Four upright posts guide the moving plate of a small test press and tie its base to a top plate. Each product has two presses, so 320 posts are needed a year.

- Base and top plates are aluminium, 12 mm thick, their facing sides 149.5 mm apart.
- Both have a seat for each post, 12 mm in diameter and 4 mm deep, and behind it a countersunk hole for an M6 × 20 screw from the far side.
- A recirculating ball bushing, 16 mm bore and 37 mm long, travels 75 mm along the post at up to 80 mm/s.
- The press load is off centre and bends each post with about 1.7 N·m.
- All four posts must stand parallel without adjustment.
- Clean indoor air, light oil only.

Balls running on a soft shaft would soon groove it, so the post starts as induction-hardened shafting, ground to h6 at 16 mm. The surface is bought ready; only the ends need work, and the core is soft enough to tap.

Each end is turned to a spigot of 11.98 mm for the 12 mm seat. It is 3.5 mm long in a 4 mm seat, so it never bottoms, and the shoulder pulls up flat on the plate. The shoulders, 149.5 mm apart, therefore set the plates' distance and squareness. Square shoulders and equal lengths keep the four parallel.

An M6 thread, 14 mm deep in an 18 mm hole, takes the 11.5 mm of screw that reaches into the post. The spigot around that thread is the weakest section: 1,700 N·mm / 159 mm³ = 11 MPa, which is slight. Small chamfers of 0.5 mm lead the spigots into the seats and the bushing onto the post.

CAD program (CadQuery, mm):

```python
"""Guide post. Shafting that is sold induction-hardened and ground to h6; its core is soft enough to tap."""

import cadquery as cq

SKIN = 1.5
PLATE = 12
TUBE = 40
LEAD_IN = 0.5
FIT = 0.02
PITCH = {3: 0.5, 4: 0.7, 5: 0.8, 6: 1, 8: 1.25, 12: 1.75, 16: 2}
DESK_Z = 885
FRAME_Z = DESK_Z - SKIN
UNDER_Z = FRAME_Z - TUBE
BED_Z = UNDER_Z + 2 * PLATE
TOP_Z = 1017 - BED_Z
GUIDE_D = 16
SPIGOT_D = 12
SPIGOT_L = 3.5
END_THREAD = 14
END_DRILL = 18

spigot, end = (SPIGOT_D - FIT) / 2, TOP_Z / 2 + SPIGOT_L
spigots = cq.Workplane("XY").cylinder(2 * end, spigot).edges("%CIRCLE").chamfer(LEAD_IN)
post = (
    cq.Workplane("XY")
    .cylinder(TOP_Z, GUIDE_D / 2)
    .edges("%CIRCLE")
    .chamfer(LEAD_IN)
    .union(spigots)
)
for side in (">Z", "<Z"):
    post = post.faces(side).workplane().cboreHole(6 - PITCH[6], 6, END_THREAD, END_DRILL)

result = post
```
